- Purpose: clamps the side plate of a robot arm onto the output disc of its shoulder servo, and covers the joint on the outside.
- Datum: the servo's axis, at the plate's outer face.
- Plate: 3 mm thick, round-ended and 28 mm across there, with four 3.4 mm holes on a 14 mm circle.
- Servo disc behind the plate: 2.5 mm thick, with four M3 threads on the same circle. There is only 2.4 mm free behind it.
- A centring bush, 7.95 mm across, stands 1 mm out of the plate on the axis. Its screw takes a 2 mm hexagon key and should stay within reach.
- Load: 2.6 N m when the servo stalls.
- It is the outermost part of the arm, so nothing on it should catch on cables or sleeves.
- Six a year.

Stall torque on four screws at 7 mm radius is 2600 / 7 / 4 = 93 N each. Four M3 screws carry that, provided the plate is pressed evenly, so I put one thick washer over all four: a turned 6061 disc, 24 mm across and 6 mm thick.

The heads are countersunk flush, so nothing catches. With 6 mm of cap, 3 mm of plate and 2.5 mm of disc, a stock M3 x 12 screw fills the whole thread and comes out only 0.5 mm behind it.

On the underside, a recess of 8 mm, 1.5 mm deep, goes over the bush. It centres the cap and leaves 0.5 mm above the bush, so the cap bears on the plate alone. A 6 mm bore runs on to the outside and lets the key through. Between bore and countersinks only about 0.3 mm of the face remains, a narrow land that carries nothing.

The model, in CadQuery:

```python
"""Shoulder cap."""

import cadquery as cq

M3 = 3
CLEAR = {2: 2.4, 3: 3.4, 4: 4.5, 6: 6.6}
SINK_D = {2: 4.48, 3: 6.72}  # ISO 10642 heads
THICK = 3
HORN_PCD = 14
HORN_BORE = 8
BUSH_L = 4
CAP_D, CAP_H = 24, 6
SCREW_BORE = 6
SEAT_H = BUSH_L - THICK + 0.5
EDGE = 0.3

# The half section, its proud corners chamfered, revolved about z
cap = (
    cq.Workplane("XZ")
    .polyline([
        (CAP_D / 2 - EDGE, 0),
        (CAP_D / 2, EDGE),
        (CAP_D / 2, CAP_H - EDGE),
        (CAP_D / 2 - EDGE, CAP_H),
        (SCREW_BORE / 2 + EDGE, CAP_H),
        (SCREW_BORE / 2, CAP_H - EDGE),
        (SCREW_BORE / 2, SEAT_H + EDGE),
        (SCREW_BORE / 2 + EDGE, SEAT_H),
        (HORN_BORE / 2, SEAT_H),
        (HORN_BORE / 2, EDGE),
        (HORN_BORE / 2 + EDGE, 0),
    ])
    .close()
    .revolve(360, (0, 0), (0, 1))
)

# Countersunk screw holes on the horn's pitch circle
cap = (
    cap.faces(">Z")
    .workplane(origin=(0, 0, CAP_H))
    .polarArray(HORN_PCD / 2, 45, 360, 4)
    .cskHole(CLEAR[M3], SINK_D[M3], 90)
)

result = cap
```
